A polished fibre tip must be kept clean and untouched between uses by something that a technician pulls off and pushes on by hand, many times. The tip is the end of a zirconia ferrule 2.499 mm in diameter, standing in the middle of a round recess 4.83 across. Measured back from the tip, the recess opens at 2.0 and its floor is at 7.4, with an R0.85 corner. Two go on every cord, 400,000 a year, so it has to be very cheap.

Soft polyethylene grips the ferrule without scratching it, and a plain cup moulds in one shot over a single core pin. The cap is 10 mm long and 4.3 across at its rim, so it enters the recess with 0.26 to spare all round. It is meant to sit with its rim 0.9 short of the floor. That leaves 5.5 standing out for the fingers.

The bore is 2.6, loose on the ferrule; three ribs along it close to 2.3 and press in by 0.1 each. A full ring of contact would trap air in front of the tip, while the gaps between ribs let it out. A cone at the mouth leads the ferrule in. The closed end is 1.0 thick and stays 2.5 ahead of the polished face, or 1.8 if pushed home. The outside tapers 0.6° a side toward a rounded end, for release from the mould.

The part in CadQuery (millimetres):

```python
"""Dust cap.

z runs from the outside of the closed end to the rim; with the cap in place, the ferrule's tip is at z = 3.5.
"""

import math

import cadquery as cq

DRAFT = 0.6
EDGE = 0.2
CAP_L = 10.0
CAP_D = 4.3
CAP_ROUND = 1.0
CAP_BORE = 2.6
CAP_END = 1.0
CAP_RIBS, CAP_RIB_D, CAP_GRIP_D = 3, 0.6, 2.3  # ribs grip the ferrule and let the air out between them


def round_body(*corners):
    """A profile of (diameter, z) corners, revolved about z."""
    return (
        cq.Workplane("XZ")
        .polyline([(d / 2, z) for d, z in corners])
        .close()
        .revolve(360, (0, 0), (0, 1))
    )


def cap_bore():
    ribs = (
        cq.Workplane("XY", origin=(0, 0, CAP_END))
        .polarArray((CAP_GRIP_D + CAP_RIB_D) / 2, 0, 360, CAP_RIBS)
        .circle(CAP_RIB_D / 2)
        .extrude(CAP_L - CAP_END)
    )
    lead_in = round_body(
        (0, CAP_L - CAP_END), (CAP_GRIP_D - EDGE, CAP_L - CAP_END), (CAP_BORE + EDGE, CAP_L), (0, CAP_L)
    )
    return (
        cq.Workplane("XY", origin=(0, 0, CAP_END))
        .circle(CAP_BORE / 2)
        .extrude(CAP_L - CAP_END)
        .cut(ribs)
        .union(lead_in)
    )


end_d = CAP_D - 2 * CAP_L * math.tan(math.radians(DRAFT))

result = (
    round_body((0, 0), (end_d, 0), (CAP_D, CAP_L), (0, CAP_L))
    .faces("<Z")
    .edges()
    .fillet(CAP_ROUND)
    .cut(cap_bore())
)
```
